Inside a robot's forearm a small servo motor drives a toothed belt. This part holds the motor and lets a fitter tension the belt.

Datum: motor axis in its middle position; x runs along the belt.

- Forearm deck: flat face 72 × 70 mm with a window 52 (x) × 46 mm, and M4 threads at (±22, ±28.5).
- Motor: 40 mm square, hangs through the window with its mounting face level with the deck. Pilot 30 mm, 2.5 high; two M4 screws from the motor's side, on a 46 mm circle at 45°.
- Pulley hub: 16 mm across, comes down to 3.3 mm above the deck. The pulley's flange starts 10.8 mm above it.
- Centre distance must adjust by 2.5 mm each way and then stay put.
- Belt pull about 80 N, 17 mm above the deck.
- 300 needed each year.

A flat plate does the whole job, so it is laser-cut from 4 mm S235 and zinc plated. The motor's screws come from below and need threads in the plate. In steel, 4 mm gives an M4 a full diameter of thread; aluminium would have to be thicker.

Plate, washer and M4 head add up to 4 + 0.8 + 4 = 8.8 mm, so the heads stay below the pulley's flange at 10.8 mm. The pilot hole goes right through, so the pulley's hub can dip into it.

That hole is bored to 30.03 mm after cutting, because it sets the motor's axis. Four slots, 4.5 mm wide with 5 mm of travel along x, give the 2.5 mm each way. The outline is 66 × 68 mm, which leaves 6 mm of metal beyond the slots' ends and still fits the deck's face when slid fully either way.

The part in CadQuery (millimetres):

```python
"""J5 motor plate, where it sits in the forearm: the middle position of the motor's axis is x = 307.8, z = 0.
The deck's face is y = 41, and up from the deck is +Y."""

import cadquery as cq

FOREARM_LENGTH = 435
LEAD_IN = 0.5
PLAY = 0.03
CLEAR = 4.5
MOTOR_150_PILOT = 30
MOTOR_150_PCD = 46
MOTOR_150_SCREW = 4
BELT_SLIDE = 5  # length of the slots that tighten a belt
J5_MOTOR = (FOREARM_LENGTH - 127.2, 0)
J5_MOTOR_FACE = 41
J5_PLATE = (66, 68)
J5_PLATE_T = 4
J5_DECK_TAPS = (2 * 22, 2 * 28.5)
J5_PLATE_SEAT = MOTOR_150_PILOT + PLAY

result = (
    cq.Workplane("XZ", origin=(J5_MOTOR[0], J5_MOTOR_FACE, J5_MOTOR[1]))
    .rect(*J5_PLATE)
    .extrude(-J5_PLATE_T)
    .edges("|Y")
    .fillet(5)
    # motor's seat, with its lead-in at the deck
    .pushPoints([(0, 0)])
    .cskHole(J5_PLATE_SEAT, J5_PLATE_SEAT + 2 * LEAD_IN, 90)
    # taps for the motor's screws
    .polarArray(MOTOR_150_PCD / 2, -45, 360, 2)
    .hole(MOTOR_150_SCREW)
    # slots over the deck's taps
    .rarray(*J5_DECK_TAPS, 2, 2)
    .slot2D(BELT_SLIDE + CLEAR, CLEAR)
    .cutThruAll()
)
```
